Please design the fixed core of a small outrunner motor. It joins the stator and two bearings to a quadcopter's arm. Heights are from the arm's top face.

- Four M2 screws come up through the arm on a 12 mm circle and reach 3 mm above it.
- Two ball bearings, 2 x 5 x 2.5 mm, sit with their outer faces at 0 and 9.5 mm; the shaft's clip and collar bear on them there.
- The stator pack fills 4.6 to 9.5 mm. Its bore is 6.6 mm with a flat 3.08 mm from the axis, which must fix its angle. Coil ends hang down to 3.75 mm.
- Three motor leads, side by side and 4 mm wide with their shrink sleeve, leave along the arm, midway between two screws.

The rotor pulls up with 4.4 N and the stator reacts 40 mN·m. It runs outdoors, cooled by air. We make 20,000 a year.

The bearing seats must share one axis and the tube is thin, so the base is turned from 7075 aluminium; the feet are then milled as a cross. Black anodising protects it, with seats and threads masked.

Each foot is 3.8 mm wide and 2 mm thick, which gives an M2 screw five threads. The gaps between the feet let leads and air through.

The tube is 6.58 mm across, a slide fit for bonding the stator, which rests on a 7.6 mm shoulder at 4.6 mm. A flat 3.05 mm from the axis sets the pack's angle. Beside the upper bearing it leaves a wall of 0.55 mm.

Both bearing seats are 4.99 mm across and 2.5 mm deep. The 4.2 mm bore between them leaves a step that each outer ring presses against, so thrust reaches the metal directly. Chamfers of 0.2 mm lead the bearings in.

CAD program (OpenSCAD, mm):

```openscad
// Motor base.

$fn = 96;
eps = 0.01;

M2 = 2;
MOTOR_SCREW_R = 6;
FOOT_W = 3.8;
FOOT_T = 2;
FOOT_BLEND_R = 3;
TUBE_D = 6.58;
TUBE_BORE = 4.2;
TUBE_TOP = 9.5;
SHOULDER_D = 7.6;
KEY_FLAT = 3.05;
BEARING_W = 2.5;
BEARING_SEAT = 4.99;
STATOR_Z = 4.6;
EDGE = 0.2;

seat = BEARING_SEAT / 2;
bore = TUBE_BORE / 2;
tube = TUBE_D / 2;

module base_cross() {
    offset(r = -FOOT_BLEND_R) offset(delta = FOOT_BLEND_R)
        for (turn = [0, 90])
            rotate(turn)
                hull()
                    for (x = [-MOTOR_SCREW_R, MOTOR_SCREW_R])
                        translate([x, 0]) circle(d = FOOT_W);
}

module post() {
    translate([0, 0, FOOT_T - eps])
        cylinder(d = SHOULDER_D, h = STATOR_Z - FOOT_T + eps);

    // The tube, with its key flat above the shoulder
    difference() {
        rotate_extrude()
            polygon([
                [0, FOOT_T], [tube, FOOT_T], [tube, TUBE_TOP - EDGE],
                [tube - EDGE, TUBE_TOP], [0, TUBE_TOP]
            ]);
        translate([KEY_FLAT, -TUBE_D / 2, FOOT_T - eps])
            cube([TUBE_D, TUBE_D, TUBE_TOP]);
    }
}

module seats() {
    rotate_extrude()
        polygon([
            [0, -eps], [seat + EDGE + eps, -eps], [seat, EDGE],
            [seat, BEARING_W], [bore, BEARING_W],
            [bore, TUBE_TOP - BEARING_W], [seat, TUBE_TOP - BEARING_W],
            [seat, TUBE_TOP - EDGE], [seat + EDGE + eps, TUBE_TOP + eps],
            [0, TUBE_TOP + eps]
        ]);
}

difference() {
    union() {
        linear_extrude(FOOT_T) base_cross();
        post();
    }
    seats();
    for (a = [0 : 90 : 270])
        rotate(a)
            translate([MOTOR_SCREW_R, 0, -eps])
                cylinder(d = M2, h = FOOT_T + 2 * eps);
}
```
